A small roller presses on the back of a toothed belt under a robot's forearm. This part holds the roller's post and lets a fitter set the belt's tension. Datum: an M4 thread in the underside of a steel bar 28 mm wide; y runs across the bar toward the roller.

- Roller post: it screws in from below with an M4 stud 7 mm long. Its Ø7 shoulder must sit 10 mm below the bar.
- Roller axis: y 13.5, adjustable by 2.5 mm each way.
- The belt pushes the roller outwards along y with up to 70 N, 32 mm below the bar.
- The setting must hold by friction, using the bar's one thread, and be made with one key from below.
- Needed: 200 a year, rustproof in dry shop air.

One screw through a slot gives both the fixing and the adjustment. The slot is 4.5 mm wide and 9.5 mm long, so the block slides 2.5 mm each way. An M4 screw tightened to about 3 kN holds 3,000 x 0.15 = 450 N by friction, against 70 N from the belt.

The screw's head bears on only 1.25 mm at each side of the slot. Aluminium would dent there, so I mill the block from C45 and nickel plate it.

It is 10 mm thick, which puts the post's shoulder at its height and gives the 7 mm stud its full thread. The M4 hole for the post is 13.5 mm from the slot's centre, and 6.7 mm of metal stays between the two. The block is 14 mm wide and 27.5 mm long, with 1 mm corner radii.

CAD program (FreeCAD, mm):

```python
"""Tensioner block. The origin is the slot's centre on the block's underside, 10 mm below the mouth of the bar's thread; z is up."""

import FreeCAD as App
import Part
from FreeCAD import Vector

CLEARANCE = {3: 3.4, 4: 4.5, 5: 5.5, 6: 6.6, 8: 9, 10: 11}

TENSIONER_Y = 13.5
TENSIONER_T = 10
TENSIONER_W = 14
TENSIONER_TAKE_UP = 2.5


def take_up_slot(d, each_way, height):
    """A slot in which a motor or roller slides to tension its belt."""
    r = d / 2
    edges = [
        Part.LineSegment(Vector(r, -each_way, 0), Vector(r, each_way, 0)).toShape(),
        Part.Arc(Vector(r, each_way, 0), Vector(0, each_way + r, 0), Vector(-r, each_way, 0)).toShape(),
        Part.LineSegment(Vector(-r, each_way, 0), Vector(-r, -each_way, 0)).toShape(),
        Part.Arc(Vector(-r, -each_way, 0), Vector(0, -each_way - r, 0), Vector(r, -each_way, 0)).toShape(),
    ]
    return Part.Face(Part.Wire(edges)).extrude(Vector(0, 0, height))


block = Part.makeBox(TENSIONER_W, TENSIONER_Y + 5 + 9, TENSIONER_T, Vector(-TENSIONER_W / 2, -9, 0))
block = block.makeFillet(1, [e for e in block.Edges if e.BoundBox.ZLength > TENSIONER_T / 2])

tensioner_slot = take_up_slot(CLEARANCE[4], TENSIONER_TAKE_UP, TENSIONER_T)
block = block.cut(tensioner_slot)

# Threads stand at their major diameter.
tensioner_hole = Part.makeCylinder(4 / 2, TENSIONER_T, Vector(0, TENSIONER_Y, 0))
block = block.cut(tensioner_hole)

result = block
Part.show(result)
```
